Between the threaded retainer and the last lens cell of a microscope objective, a spacer has to pass on a 160 N clamp force. With the retainer's front face as datum, a ring 15.0 to 21.2 mm across, the cell's rear face lies 5.0 mm ahead and is solid from 10 to 17.6 mm across. Around them is a brass barrel, at least 21.4 mm wide inside up to 2.0 mm and 18 mm from there on; the cell is brass and already centred by the 18 mm bore. Light leaves the cell through a 10 mm opening and spreads by up to 3.2 degrees on its way to the retainer; stray reflections beside it must be kept down. The objective works at 0 to 40 °C, and 10,000 spacers are needed each year.

A plain ring does this job, turned from brass C360 tube, parted and faced to 5 mm with square ends so that the clamp force stays even round the cell. Brass keeps the clamped length expanding with the barrel.

The outside is 17.9 mm h9. It drops into the 18 mm bore with 0.05 mm a side, and needs no closer fit because the cell is centred already. The bore is 15 mm, level with the retainer's mouth and well outside the beam, which is under 11 mm wide here. That leaves a wall of 1.45 mm.

The outer edges are broken by 0.2 mm, so the end faces bear from 15 to 17.5 mm across: 64 mm², or 2.5 MPa under 160 N. The tube is blackened against reflections.

The model, in build123d:

```python
"""Spacer tube."""

from build123d import *

BREAK = 0.2
BORE_D = 18
SPACER_PLAY = 0.1
SPACER_BORE, TUBE_L = 15, 5
SPACER_D = BORE_D - SPACER_PLAY


def rims(builder, *places):
    """The circular edges at (diameter, height)."""
    circles = builder.edges().filter_by(GeomType.CIRCLE)
    return [e for e in circles for d, z in places if abs(2 * e.radius - d) + abs(e.arc_center.Z - z) < 1e-3]


with BuildPart() as tube:
    with BuildSketch():
        Circle(SPACER_D / 2)
        Circle(SPACER_BORE / 2, mode=Mode.SUBTRACT)
    extrude(amount=TUBE_L)
    chamfer(rims(tube, (SPACER_D, 0), (SPACER_D, TUBE_L)), BREAK)

result = tube.part
```
